Please design the end shield that closes the back of a servo motor, holds its floating bearing and carries the encoder and its cap.

From the joint with the housing, positive to the rear: the housing is 130 mm across its flats and its bore is 120 mm, with four M6 screws at (35.2, 58.4) and quarter turns. The bearing, 47 × 14 mm, starts at -9 mm, and a wave washer behind it needs 2.5 mm of room to give 130 N. A 12 mm shaft neck passes through. The encoder's mount sits at 13 mm on two M3 screws, 30.5 mm either side of the axis. The cap centres on 74 mm, with four M4 screws at (23, 37.5) and quarter turns, over a 1 mm gasket to be squeezed to 0.8.

M8 bolts with 13 mm heads pass the corners, 72.5 mm from the axis. Radial load 290 N. IP65. 4,000 a year.

The outline is a cross with arms 84 mm wide, because the M8 heads have to slide past the corners. It is die-cast in A380, with a 13 mm rim, a 4 mm web and four ribs.

The bearing seat and the 120 mm spigot are turned in one chucking. The seat runs from -9 to 7.5 mm: 14 mm of bearing and 2.5 mm for the washer. That floor is held to 0.05 mm, since it sets the preload. A 14 mm hole clears the neck by 1 mm all round.

On the back, a 73.9 mm spigot centres the cap. Around it a step 77 mm across stands 0.8 mm proud; the cap seats on this metal, so the screws can't crush the gasket. An O-ring groove in the large spigot seals the housing joint. Bosses below the web give the M4 and M3 threads their depth, and pockets in the joint face keep the rim thin.

The part in build123d (millimetres):

```python
"""Rear shield."""

from functools import cache
from math import acos, atan2, cos, degrees, radians, sin, tan
from build123d import *

FRAME = 130
HALF = FRAME / 2
ARM, NOTCH = 42, 49  # the cross: half the width of an arm, and where the flat between two arms begins
FLANGE, HOUSING_LENGTH, REAR_RIM = 14, 136, 13
REAR_JOINT = FLANGE + HOUSING_LENGTH
TIE = (35.2, 58.4)  # shield screws, one beside each notch
TIE_BORE, TIE_SINK = 11, 6.3
STOCK = 0.4
CORE_DRAFT = 3
LEAD_IN, ROOT_RADIUS = 0.5, 0.6
PITCH = {3: 0.5, 4: 0.7, 5: 0.8, 6: 1, 8: 1.25}
CLEAR = {3: 3.4, 4: 4.5, 5: 5.5, 6: 6.6, 8: 9}
DRILL_POINT = 140
GASKET_SEATED = 0.8
STATOR_BORE = 120
SPIGOT, SPIGOT_PLAY, SPIGOT_WALL = 5, 0.06, 3.5
GLAND_WIDTH = 2.1
GLAND_DEPTH = 1.15
GLAND_AT = 1.3
WEB, RIB = 4, 3.5
SKIN = 2.5
CORED_FROM = (57.5, 61.5)
POCKET_GAP = 14
TIE_BOSS = 14.5
CORE_PIN, CORE_PIN_AT = 4, (37.5, 50.5)
REAR_BEARING, REAR_BEARING_AT = (20, 47, 14), 141  # 6204, floats
SEAT_PLAY = 0.015
HUB_WALL, BOSS = 4, 8.1
WAVE_ROOM = 2.5
TAIL_HOLE = 14
CAP_THREAD, CAP_DRILL, MOUNT_THREAD, MOUNT_DRILL = 9.5, 11.5, 7, 8.5
CAP_SPIGOT, CAP_SPIGOT_HEIGHT, CAP_SPIGOT_WALL, CAP_PLAY = 74, 3.5, 2.2, 0.1
CAP_LAND = 77  # the cap seats on this step, which sets its gasket's squeeze
MOUNT_SCREWS = 61
CAP_SCREW = (23, 37.5)  # the first of the cap's four screws
UP = (Align.CENTER, Align.CENTER, Align.MIN)
DOWN = (Align.CENTER, Align.CENTER, Align.MAX)


def turned(point, angle):
    c, s = cos(radians(angle)), sin(radians(angle))
    return (point[0] * c - point[1] * s, point[0] * s + point[1] * c, *point[2:])


def pinwheel(point):
    return [turned(point, 90 * k) for k in range(4)]


def lean(depth, angle=CORE_DRAFT):
    return depth * tan(radians(angle))


def outline(corners, plane=Plane.XY):
    """A face through corners (x, y) or (x, y, radius)."""
    points = [Vector(*c[:2]) for c in corners]
    rounds = []
    for before, corner, after, c in zip(points[-1:] + points, points, points[1:] + points, corners):
        u, v = (before - corner).normalized(), (after - corner).normalized()
        half, radius = acos(max(u.dot(v), -1)) / 2, c[2] if len(c) > 2 else 0
        rounds.append((corner + u * radius / tan(half), corner + (u + v).normalized() * radius * (1 / sin(half) - 1), corner + v * radius / tan(half)) if radius else (corner, None, corner))
    edges = []
    for (start, middle, end), (onward, _, _) in zip(rounds, rounds[1:] + rounds):
        edges += [Edge.make_three_point_arc(start, middle, end)] if middle is not None else []
        edges += [Edge.make_line(end, onward)] if (onward - end).length > 1e-6 else []
    with BuildSketch(plane) as face:
        add(Face(Wire(edges)))
    return face.sketch


def half_section(corners):
    """Corners (radius, z) of a turned shape."""
    return outline(corners, Plane.XZ)


def cross(reach, arm, notch, radius):
    quarter = [(reach, arm, radius), (notch, arm, 1), (arm, notch, 1), (arm, reach, radius)]
    return [turned(p, 90 * k) for k in range(4) for p in quarter]


@cache
def blind_thread(size, thread, drill):
    """What a tapped blind hole takes away, from z = 0 down."""
    core = (size - PITCH[size]) / 2
    with BuildPart() as hole:
        revolve(half_section([(0, 0), (size / 2, 0), (size / 2, -thread), (core, -thread), (core, -drill), (0, -drill - core / tan(radians(DRILL_POINT / 2)))]), Axis.Z)
    return hole.part


def inside_corners(part):
    """The edges where two faces of a casting meet in a sharp hollow."""
    sides = {}
    for face in part.faces():
        for edge in face.edges():
            sides.setdefault(edge, []).append(face.normal_at(edge @ 0.5))
    return ShapeList(edge for edge, normals in sides.items() if normals[0].cross(normals[-1]).dot(edge % 0.5) < -0.3)


def facing_down(points, z):
    return [Location((x, y, z), (180, 0, 0)) for x, y in points]


def facing_up(points, z):
    return [Location((x, y, z)) for x, y in points]


TIES = pinwheel(TIE)
CAP_SCREWS = pinwheel(CAP_SCREW)
MOUNT_FEET = [(MOUNT_SCREWS / 2, 0), (-MOUNT_SCREWS / 2, 0)]


def spigot(bore, face, way):
    """The turned outside of a spigot with its O-ring groove, from its tip to the joint face."""
    r = (bore - SPIGOT_PLAY) / 2
    steps = [(r - LEAD_IN, SPIGOT), (r, SPIGOT - LEAD_IN), (r, GLAND_AT + GLAND_WIDTH), (bore / 2 - GLAND_DEPTH, GLAND_AT + GLAND_WIDTH),
             (bore / 2 - GLAND_DEPTH, GLAND_AT), (r, GLAND_AT), (r, 0)]
    return [(radius, face + way * height) for radius, height in steps]


def cored_counterbore(thickness, second_pin=1):
    """A shield screw's hole as cast, from z = 0 down. With second_pin -1 the narrow part is cored from the far side."""
    wide, narrow, floor, slope = TIE_BORE / 2 - STOCK, CLEAR[6] / 2 - STOCK, STOCK - TIE_SINK, lean(thickness - TIE_SINK, 4)
    upper, lower = (narrow, narrow - slope)[::second_pin]
    with BuildPart() as hole:
        revolve(half_section([(0, STOCK), (wide, STOCK), (wide - lean(TIE_SINK, 4), floor, 0.5), (upper, floor), (lower, -thickness - STOCK), (0, -thickness - STOCK)]), Axis.Z)
    return hole.part


def cored(face, depth):
    """What a core with draft leaves free above face."""
    with BuildPart() as core:
        extrude(face, depth)
        draft(core.faces().filter_by(Axis.Z, reverse=True), Plane(face), CORE_DRAFT)
    return core.part


def rim_pockets():
    """In the rear shield's joint face, one in each corner of an arm, and a pin beside each screw."""
    edge, side, ring = HALF - SKIN, ARM - SKIN, CORED_FROM[1]
    with BuildSketch(Plane.XY.offset(-STOCK)) as pockets:
        with PolarLocations(0, 4):
            Polygon((-side, NOTCH - SKIN), (TIE[0] - TIE_BOSS / 2 + 1, NOTCH - SKIN), (TIE[0] - TIE_BOSS / 2 + 1, edge), (-side, edge), align=None)
            Rectangle(2 * POCKET_GAP, 2 * HALF, mode=Mode.SUBTRACT)
        Circle(ring, mode=Mode.SUBTRACT)
        fillet(pockets.vertices(), 0.9)
        with Locations(*pinwheel(CORE_PIN_AT)):
            Circle(CORE_PIN / 2)
    return pockets.sketch


REAR_SEAT = (REAR_BEARING[1] + SEAT_PLAY) / 2
REAR_HUB_TIP = REAR_BEARING_AT - REAR_JOINT
REAR_FLOOR = REAR_HUB_TIP + REAR_BEARING[2] + WAVE_ROOM
REAR_SEAT_CUT = [(REAR_SEAT + LEAD_IN, REAR_HUB_TIP), (REAR_SEAT, REAR_HUB_TIP + LEAD_IN), (REAR_SEAT, REAR_FLOOR), (TAIL_HOLE / 2, REAR_FLOOR), (TAIL_HOLE / 2, REAR_RIM)]
CAP_SPIGOT_CUT = [((CAP_SPIGOT - CAP_PLAY) / 2 - LEAD_IN, REAR_RIM + CAP_SPIGOT_HEIGHT), ((CAP_SPIGOT - CAP_PLAY) / 2, REAR_RIM + CAP_SPIGOT_HEIGHT - LEAD_IN),
                  ((CAP_SPIGOT - CAP_PLAY) / 2, REAR_RIM + GASKET_SEATED), (CAP_LAND / 2, REAR_RIM + GASKET_SEATED), (CAP_LAND / 2, REAR_RIM)]


@cache
def rear_shield_casting():
    web, tip, nose = REAR_RIM - WEB, -SPIGOT - STOCK, REAR_HUB_TIP - STOCK
    seat, hole, ring = REAR_SEAT - STOCK, TAIL_HOLE / 2 - STOCK, CAP_SPIGOT / 2
    land, step = CAP_LAND / 2 + STOCK, REAR_RIM + GASKET_SEATED + STOCK
    hub, wall, rim = REAR_SEAT + HUB_WALL, STATOR_BORE / 2 - SPIGOT_WALL, STATOR_BORE / 2 + STOCK
    with BuildPart() as shield:
        extrude(outline(cross(HALF, ARM, NOTCH, 1.5), Plane.XY.offset(REAR_RIM)), -REAR_RIM - STOCK, taper=1.5)
        with Locations((0, 0, web + 1)):
            Cylinder(wall + 1, FLANGE, align=DOWN, mode=Mode.SUBTRACT)
        revolve(half_section([
            (0, REAR_FLOOR - STOCK), (seat - lean(16, 2.5), REAR_FLOOR - STOCK, 0.6), (seat, nose), (hub, nose), (hub + lean(18), web, 1.5), (wall - lean(14), web, 1.5),
            (wall, tip), (rim, tip), (rim + lean(5), 0), (rim, web + 2), (0, web + 2)]), Axis.Z)
        revolve(half_section([(ring - CAP_SPIGOT_WALL - lean(3, 6), REAR_RIM), (land + lean(1, 6), REAR_RIM), (land, step), (ring + STOCK + lean(3), step), (ring + STOCK, REAR_RIM + CAP_SPIGOT_HEIGHT),
                              (ring - CAP_SPIGOT_WALL, REAR_RIM + CAP_SPIGOT_HEIGHT)]), Axis.Z)
        with Locations((0, 0, REAR_RIM)):
            Cone(hole - lean(7, 4), hole, 7, align=DOWN, mode=Mode.SUBTRACT)
        for x, y in CAP_SCREWS:
            with BuildSketch(Plane.XY.offset(web + 1).rotated((0, 0, degrees(atan2(y, x))))):
                with Locations(((hub + wall) / 2, 0)):
                    Rectangle(wall - hub + 3, RIB + 0.5)
            extrude(amount=-web, taper=CORE_DRAFT)
        with Locations(*facing_down(CAP_SCREWS, web + 1)):
            Cone(BOSS / 2 + lean(12), BOSS / 2, CAP_DRILL + 0.5, align=UP)
        with Locations(*facing_down(MOUNT_FEET, web + 1)):
            Cone(BOSS / 2 - 0.5, BOSS / 2 - 0.5 - lean(9), MOUNT_DRILL + 0.5, align=UP)
        with Locations(*facing_up(TIES, REAR_RIM)):
            add(cored_counterbore(REAR_RIM, -1), mode=Mode.SUBTRACT)
        fillet(inside_corners(shield.part).filter_by_position(Axis.Z, 0, web + 1), ROOT_RADIUS)
        add([cored(face, REAR_RIM - WEB) for face in rim_pockets().faces()], mode=Mode.SUBTRACT)
    return shield.part


with BuildPart() as shield:
    add(rear_shield_casting())
    revolve(half_section([(0, -15), (35, -15), (35, REAR_HUB_TIP), *REAR_SEAT_CUT, (0, REAR_RIM)]), Axis.Z, mode=Mode.SUBTRACT)
    revolve(half_section([(50, -SPIGOT), *spigot(STATOR_BORE, 0, -1), (FRAME, 0), (FRAME, -15), (50, -15)]), Axis.Z, mode=Mode.SUBTRACT)
    revolve(half_section([*CAP_SPIGOT_CUT, (40, REAR_RIM), (40, REAR_RIM + CAP_SPIGOT_HEIGHT)]), Axis.Z, mode=Mode.SUBTRACT)
    with Locations(*facing_up(TIES, REAR_RIM)):
        CounterBoreHole(CLEAR[6] / 2, TIE_BORE / 2, TIE_SINK, REAR_RIM)
    with Locations(*facing_up(CAP_SCREWS, REAR_RIM)):
        add(blind_thread(4, CAP_THREAD, CAP_DRILL), mode=Mode.SUBTRACT)
    with Locations(*facing_up(MOUNT_FEET, REAR_RIM)):
        add(blind_thread(3, MOUNT_THREAD, MOUNT_DRILL), mode=Mode.SUBTRACT)

result = shield.part
```
